The upper shell of a round pool robot, 330 mm across, joins handle, pumps and lower shell, and must flood quickly when dropped in. Heights are from the floor under its centre: the lower shell's rim is at 59 on the x axis and arches to 94.5 on y, with a 3 mm lip inside it at radius 163.3; latches 34.6 wide hook over ledges at radius 157.5, 69 up on x and 99 on y. Pump housings hang at (±71, ±44), 121.5 up, and blow out along x through 58 × 29 mm openings centred 138.5 up, 83 from the centre. The handle sits on a level face at 157 with screws at x = −56, 0 and 60, y = ±51, and an 11 mm cable boot at the centre; a filter with its top at 57 must be kept from lifting. One hand lifts 100 N; sun, chlorine, 50,000 a year.

Sun and chlorine point to ASA, and the double curves to injection moulding, with 3.2 mm walls.

A hump under the handle houses the pumps. At each end a channel is cut into the shoulder with a gently falling floor, so the jet leaves unhindered. Its back wall holds the outlet, which takes one slide per end.

The shell stands on the lower shell's lip, and the visible seam keeps a 0.2 mm gap. That fixes the height of the four latch ledges, which rise from the floors of open pockets.

Sixteen cross-shaped ribs reach down to 0.2 mm above the filter and hold it against the suction. Trapped air would keep the robot afloat, so four 6 mm holes pierce the roof, and 2.5 mm vents empty the lower corners. Long cored bosses carry the pump housings. The handle's screws pass up through the roof, out of sight.

The part in build123d (millimetres):

```python
"""Dome."""

import functools
import math
from build123d import *

RIM_R, WALL = 165, 3.2
SEAM_END_Z, SEAM_SIDE_Z, SEAM_KNEE_X, SEAM_BLEND_R = 59, 94.5, 138, 40
SEAM_GAP, LIP_H, LIP_R, LIP_PLAY, LIP_SEAT = 0.2, 3, 163.3, 0.3, 0.02  # lap joint inside the seam; the dome stands on its lip
DRAFT, LEAST_DRAFT = 1, 0.6
BOSS_D, PILOT_D, CLEAR_D = 6.5, 2.3, 3.2  # for ST2.9 thread-forming screws
RECESS_W = 37
POCKET_R = 152
PIVOT_R = 157.5
PIVOT_END_Z, PIVOT_SIDE_Z = 54, 84
CATCH_H = 15
CATCH_T = 3
BAND_H, BAND_LEAN, CREASE_BLEND = 11, 0.7, 0.22
DOME_ROWS = [
    (0, (153, 0, 85), (144, 0), 0.5),
    (12, (151, 31, 85), (143, 32), 0.5),
    (22, (146, 58, 85), (141, 58), 0),
    (29, (138.5, 76.5, 86), (136.5, 75), 0),
    (35, (126.5, 89.5, 89), (125, 85.5), 0),
    (44, (103, 98, 95), (104, 88.5), 0),
    (58, (70, 107, 104.5), (72, 86.5), 0),
    (73, (38, 113, 113), (38, 84), 0),
    (90, (0, 115, 120), (2, 82), 0),
    (106, (-33, 112, 123), (-27, 79.5), 0.5),
    (121, (-66, 106, 120.5), (-51, 76), 1.5),
    (135, (-92, 91, 119), (-68, 68), 3),
    (149, (-112, 66, 119), (-82, 50), 3.5),
    (164, (-125, 36, 119), (-91, 27), 3.5),
    (180, (-130, 0, 119), (-95, 0), 3.5),
]
ROOF_Z = 157
DECK_ARC = [(-62, ROOF_Z), (47, 135.8), (150, 94.5)]  # the shoulder's top edge from the side
CHANNEL_ROWS = [(76, 112.3, 49, 58), (99, 109.2, 47.5, 56.5), (119, 106.5, 46.2, 55), (133, 103.8, 45.4, 54), (143, 100, 45, 53.5), (151, 95, 44.5, 53)]  # x, floor, half widths below and above
CHANNEL_CROWN, CHANNEL_BLEND_R = 3, 3
OUTLET_X, OUTLET_LEAN = 81.5, 4.5
WINDOW_W, WINDOW_H, WINDOW_Z = 58, 29, 138.5
VENT_D, SKIRT_VENT, CHANNEL_VENT_X, CORNER_VENT, SIDE_VENT_Y = 2.5, (-82.7, 103), 133, (113.5, 108), 138
ROOF_VENTS, ROOF_VENT_D = [(-10, 22.5), (47, -52)], 6  # they let the dome's air out through the handle
HOLDERS = [(0, 143.3), (22.5, 156), (45, 152), (67.5, 148), (90, 143.3), (112.5, 148), (135, 152), (157.5, 156)]
HOLDER_ARM, HOLDER_PLAY = (6, 1.5), 0.2
FRONT_X, REAR_X = -42, 120
PEDESTAL_ROWS = [(97, -98, 136, 71, 86.5, 22, 19), (ROOF_Z, -76, 92, 62, 79, 16, 12)]  # z first
TOP_Z = 176
HANDLE_SCREWS = [(x, side * 51) for x in (-56, 0, 60) for side in (1, -1)]
NIPPLE_D = 11
DUCT_Z = 119
DUCT_T = 2.5
DUCT_EARS = [(71, 44), (71, -44)]
FILTER_Z = 54
FILTER_T = 3
FAR = 260
LATCHES = [(0, PIVOT_END_Z), (90, PIVOT_SIDE_Z), (180, PIVOT_END_Z), (270, PIVOT_SIDE_Z)]


def tan(degrees):
    return math.tan(math.radians(degrees))


def polar(radius, degrees, z=0):
    return Vector(radius, 0, z).rotate(Axis.Z, degrees)


def both_ends(points):
    """The points, and their twins half a turn about the upright axis."""
    return [*points, *((-x, -y) for x, y in points)]


def post(z0, z1, d, draft=DRAFT):
    """A round boss or core pin, d across at z0, that narrows toward z1."""
    height, plane = abs(z1 - z0), Plane((0, 0, z0), z_dir=(0, 0, z1 - z0))
    return Solid.make_cone(d / 2, d / 2 - height * tan(draft), height, plane) if draft else Solid.make_cylinder(d / 2, height, plane)


def pilot(z0, z1, d=PILOT_D):
    """A cored hole with a lead-in at z0. A deep one has draft, and is d across halfway down."""
    draft = LEAST_DRAFT if abs(z1 - z0) > 6 else 0
    return post(z0, z1, d + abs(z1 - z0) * tan(draft), draft).fuse(post(z0, z0 + math.copysign(0.5, z1 - z0), d + 0.7, 45))


def drafted(outline, z0, z1, draft=DRAFT, offset=0):
    """A prism of outline(offset) at z0, whose sides lean in toward z1."""
    sections = ((z0, offset), (z1, offset - abs(z1 - z0) * tan(draft)))
    return Solid.make_loft([outline(grow).outer_wire().moved(Pos(0, 0, z)) for z, grow in sections], ruled=True)


def oblong(length, width, radius=0):
    """An outline for drafted(): a rectangle, with round corners, or a slot if they meet."""
    def outline(grow):
        with BuildSketch(mode=Mode.PRIVATE) as sketch:
            size = (length + 2 * grow, width + 2 * grow)
            if 2 * radius >= min(length, width):
                SlotOverall(max(size), min(size), rotation=0 if length > width else 90)
            elif radius:
                RectangleRounded(*size, radius + grow)
            else:
                Rectangle(*size)
        return sketch.face()
    return outline


def plan(nose, tail, front_w, rear_w, front_r, rear_r, inset=0):
    """A rounded trapezoid."""
    width = lambda x: front_w + (rear_w - front_w) * (x - FRONT_X) / (REAR_X - FRONT_X) - inset
    nose, tail = nose + inset, tail - inset
    with BuildSketch(mode=Mode.PRIVATE) as sketch:
        Polygon((nose, -width(nose)), (tail, -width(tail)), (tail, width(tail)), (nose, width(nose)), align=None)
        fillet(sketch.vertices().group_by(Axis.X)[0], front_r - inset)
        fillet(sketch.vertices().group_by(Axis.X)[-1], rear_r - inset)
    return sketch.face()


def lofted(rows, inset=0, drop=0):
    return Solid.make_loft([plan(*row, inset).outer_wire().moved(Pos(0, 0, z - drop)) for z, *row in rows], ruled=True)


def skinned(belts, parameters):
    """A solid between two level rings of points. Each belt is smooth through its rings and starts where the last one ends."""
    wires, faces = [], []
    for belt in belts:
        wires = wires[-1:] + [Wire([Edge.make_spline(list(points), periodic=True, parameters=parameters)]) for points in belt]
        faces = (faces or [Face(wires[0])]) + list(Shell.make_loft(wires, ruled=len(wires) == 2).faces())
    return Solid(Shell([*faces, Face(wires[-1])])).fix()


def level(points, z):
    return [Vector(p.X, p.Y, z) for p in points]


def rings_inside(meridians, inset, first, last=None):
    """Rings of a surface that lies inset under the meridians. Its ends are mitred to the faces whose normals are first and last."""
    moved = []
    for k, line in enumerate(meridians):
        before, after = meridians[k - 1], meridians[(k + 1) % len(meridians)]
        rising = [line[min(j + 1, len(line) - 1)] - line[max(j - 1, 0)] for j in range(len(line))]
        normals = [((b - p).normalized() + (p - a).normalized()).cross(up).normalized() for a, p, b, up in zip(before, line, after, rising)]
        for j, other in ((0, first), (-1, last)):
            if other:
                normals[j] = (normals[j] + other[k]) / (1 + normals[j].dot(other[k]))
        moved.append([p - n * inset for p, n in zip(line, normals)])
    return list(zip(*moved))


def arc_z(arc, x):
    curve = Edge.make_three_point_arc(*arc)
    return curve.arc_center.Y + math.sqrt(curve.radius**2 - (x - curve.arc_center.X) ** 2)


def seam_z(x):
    return max(SEAM_END_Z, arc_z([(-SEAM_KNEE_X, SEAM_END_Z), (0, SEAM_SIDE_Z), (SEAM_KNEE_X, SEAM_END_Z)], x))


@functools.cache
def under_seam(lift=0):
    """All that lies under the seam, which is level at the ends and arches over the sides."""
    end, side = SEAM_END_Z + lift, SEAM_SIDE_Z + lift
    with BuildPart() as space:
        with BuildSketch(Plane.XZ) as profile:
            with BuildLine():
                ThreePointArc((-SEAM_KNEE_X, end), (0, side), (SEAM_KNEE_X, end))
                Polyline((SEAM_KNEE_X, end), (FAR, end), (FAR, -FAR), (-FAR, -FAR), (-FAR, end), (-SEAM_KNEE_X, end))
            make_face()
            fillet([v for v in profile.vertices() if abs(v.X) < RIM_R], SEAM_BLEND_R)
        extrude(amount=FAR, both=True)
    return space.part


def under_line(arc, tail, drop=0):
    """All that lies under a side profile: level, then an arc, then straight to each point of tail, then level."""
    arc, tail = ([(x, z - drop) for x, z in points] for points in (arc, tail))
    with BuildPart() as space:
        with BuildSketch(Plane.XZ):
            with BuildLine():
                if len(arc) == 3:
                    ThreePointArc(*arc)
                Polyline(arc[-1], *tail, (FAR, tail[-1][1]), (FAR, -FAR), (-FAR, -FAR), (-FAR, arc[0][1]), arc[0])
            make_face()
        extrude(amount=FAR, both=True)
    return space.part


def latch_bay(back_r, z0, z1, grow=0, draft=LEAST_DRAFT):
    """The room for the latch at +x, from back_r outward; it widens from z0 toward z1."""
    depth = 40
    return drafted(oblong(depth, RECESS_W, 1.5), z0, z1, -draft, grow).moved(Pos(back_r + depth / 2, 0))


def lap_zone(lift, radius, margin):
    """Where the base's lip stands inside the dome's band: round the rim, but not at the latches."""
    with BuildPart() as zone:
        add(post(SEAM_END_Z - 10, SEAM_SIDE_Z + 10, 2 * radius, 0))
        add(under_seam(lift), mode=Mode.INTERSECT)
        with PolarLocations(RIM_R, 4):
            Box(60, RECESS_W + 2 * (WALL + margin), FAR, mode=Mode.SUBTRACT)
    return zone.part


def dome_meridian(angle, crease, top, crown):
    band = polar(RIM_R - BAND_LEAN, angle, seam_z(polar(RIM_R, angle).X) + BAND_H)
    crease, top = Vector(crease), Vector(*top, arc_z(DECK_ARC, top[0]) if top[0] > DECK_ARC[0][0] else ROOF_Z)
    points = []
    for t in (k / 7 for k in range(-7, 10)):
        past = max(t, 0) if abs(t) >= CREASE_BLEND else (t + CREASE_BLEND) ** 2 / (4 * CREASE_BLEND)
        points.append(crease + (top - crease) * past + (band - crease) * (past - t) + Vector(0, 0, crown * max(0, -4 * t * (1 + t))))
    return points


@functools.cache
def dome_body(inset=0):
    """The band, the skirt and the shoulder."""
    rows = DOME_ROWS + [(360 - a, (c[0], -c[1], c[2]), (t[0], -t[1]), crown) for a, c, t, crown in DOME_ROWS[-2:0:-1]]
    angles, meridians = [row[0] for row in rows], [dome_meridian(*row) for row in rows]
    rings = rings_inside(meridians, inset, [polar(1, a) for a in angles])
    foot = [line[0] + polar(1.5 * BAND_LEAN - inset, a, -1.5 * BAND_H) for a, line in zip(angles, meridians)]
    return skinned([[level(foot, 0), foot], rings[:1], rings[1:], [level(rings[-1], TOP_Z + 20)]], [*angles, 360])


def pedestal_body(inset=0, drop=0):
    """The hump under the handle that houses the ducts."""
    return lofted(PEDESTAL_ROWS, inset, drop)


def outlet_wall(depth=0):
    """The leaning back wall of the jet channel at +x, or a plane depth behind its face."""
    return Plane((OUTLET_X - depth, 0, ROOF_Z), x_dir=(0, 1, 0), z_dir=(1, 0, tan(OUTLET_LEAN)))


@functools.cache
def channel_body(grow=0):
    with BuildPart() as channel:
        for x, floor, foot_w, top_w in CHANNEL_ROWS:
            foot, top, low = foot_w + grow, top_w + grow, floor - CHANNEL_CROWN / 2 - grow
            with BuildSketch(Plane.YZ.offset(x)) as section:
                with BuildLine():
                    ThreePointArc((-foot, low), (0, low + CHANNEL_CROWN), (foot, low))
                    Polyline((foot, low), (top, TOP_Z), (-top, TOP_Z), (-foot, low))
                make_face()
                fillet([v for v in section.vertices() if v.Y < ROOF_Z], CHANNEL_BLEND_R + grow)
        loft()
        split(bisect_by=outlet_wall(grow), keep=Keep.TOP)
    return channel.part


@functools.cache
def dome_form(inset=0):
    """The dome as a solid, or the room that lies inset within it."""
    with BuildPart() as form:
        add(dome_body(inset))
        add(under_line(DECK_ARC, [(200, 70)], inset), mode=Mode.INTERSECT)
        add(pedestal_body(0.8 * inset, inset))
        with PolarLocations(0, 2):
            add(channel_body(inset), mode=Mode.SUBTRACT)
        for angle, _ in LATCHES:
            floor = seam_z(polar(RIM_R, angle).X) + (-15 if inset else WALL)
            add(latch_bay(POCKET_R, floor, ROOF_Z, inset), rotation=(0, 0, angle), mode=Mode.SUBTRACT)
    return form.part


def outlet_window(reach):
    """The outlet at +x, from inside the wall to reach outside it."""
    opening = drafted(oblong(WINDOW_W, WINDOW_H, 4), OUTLET_X - WALL - 1, OUTLET_X + reach, -LEAST_DRAFT)
    return Plane.YZ * opening.moved(Pos(0, WINDOW_Z))


def ear_core():
    """Cores out the long bosses that carry the ducts."""
    return post(ROOF_Z + 1, DUCT_Z + DUCT_T + 13.5, 4.6, LEAST_DRAFT)


@functools.cache
def make_dome():
    with BuildPart() as filter_holders:
        for angle, radius in HOLDERS:
            with Locations(*(Rot(0, 0, angle + end) * Pos(radius, 0) for end in (0, 180))):
                for size in (HOLDER_ARM, HOLDER_ARM[::-1]):
                    add(drafted(oblong(*size), FILTER_Z + FILTER_T + HOLDER_PLAY, ROOF_Z - 35, -LEAST_DRAFT))
        add(dome_form(0.7 * WALL), mode=Mode.INTERSECT)
    with BuildPart() as dome:
        add(dome_form())
        add(dome_form(WALL), mode=Mode.SUBTRACT)
        add(under_seam(SEAM_GAP), mode=Mode.SUBTRACT)
        add(lap_zone(LIP_H + LIP_SEAT, LIP_R + LIP_PLAY, 1), mode=Mode.SUBTRACT)
        add(filter_holders.part)
        # The floor of each latch pocket ends in the ledge that the latch hooks over
        for angle, z in LATCHES:
            seam = seam_z(polar(RIM_R, angle).X)
            with Locations(Rot(0, 0, angle)):
                with Locations((PIVOT_R + CATCH_T / 2, 0, seam - 5)):
                    Box(20, RECESS_W - 0.1, 5 + WALL + 0.5, align=(Align.MIN, Align.CENTER, Align.MIN), mode=Mode.SUBTRACT)
                with Locations((PIVOT_R, 0)):
                    add(drafted(oblong(CATCH_T - 0.1, RECESS_W + WALL), seam + WALL - 0.5, z + CATCH_H, LEAST_DRAFT))
        with PolarLocations(0, 2):
            add(outlet_window(10), mode=Mode.SUBTRACT)
        # Bosses for the ducts; holes for the handle's screws and the button's lead
        with Locations(*both_ends(DUCT_EARS)):
            add(post(DUCT_Z + DUCT_T, ROOF_Z - 1, BOSS_D + 0.5, -DRAFT))
            add([pilot(DUCT_Z + DUCT_T, DUCT_Z + DUCT_T + 11.5), ear_core()], mode=Mode.SUBTRACT)
        with Locations(*HANDLE_SCREWS):
            add(post(ROOF_Z - WALL - 1, ROOF_Z, CLEAR_D, 0), mode=Mode.SUBTRACT)
        add(pilot(ROOF_Z, ROOF_Z - WALL - 1, NIPPLE_D + 0.4), mode=Mode.SUBTRACT)
        # Air vents
        with Locations(SKIRT_VENT, (SKIRT_VENT[0], -SKIRT_VENT[1]), (CHANNEL_VENT_X, 0), (-CHANNEL_VENT_X, 0)):
            add(post(SEAM_END_Z + 30, WINDOW_Z, VENT_D, 0), mode=Mode.SUBTRACT)
        with Locations(*both_ends([CORNER_VENT, (CORNER_VENT[0], -CORNER_VENT[1]), (0, SIDE_VENT_Y)])):
            add(post(SEAM_END_Z + BAND_H, WINDOW_Z, VENT_D, 0), mode=Mode.SUBTRACT)
        with Locations(*both_ends(ROOF_VENTS)):
            add(post(ROOF_Z, ROOF_Z - WALL - 1, ROOF_VENT_D), mode=Mode.SUBTRACT)
    return dome.part


result = make_dome()
```
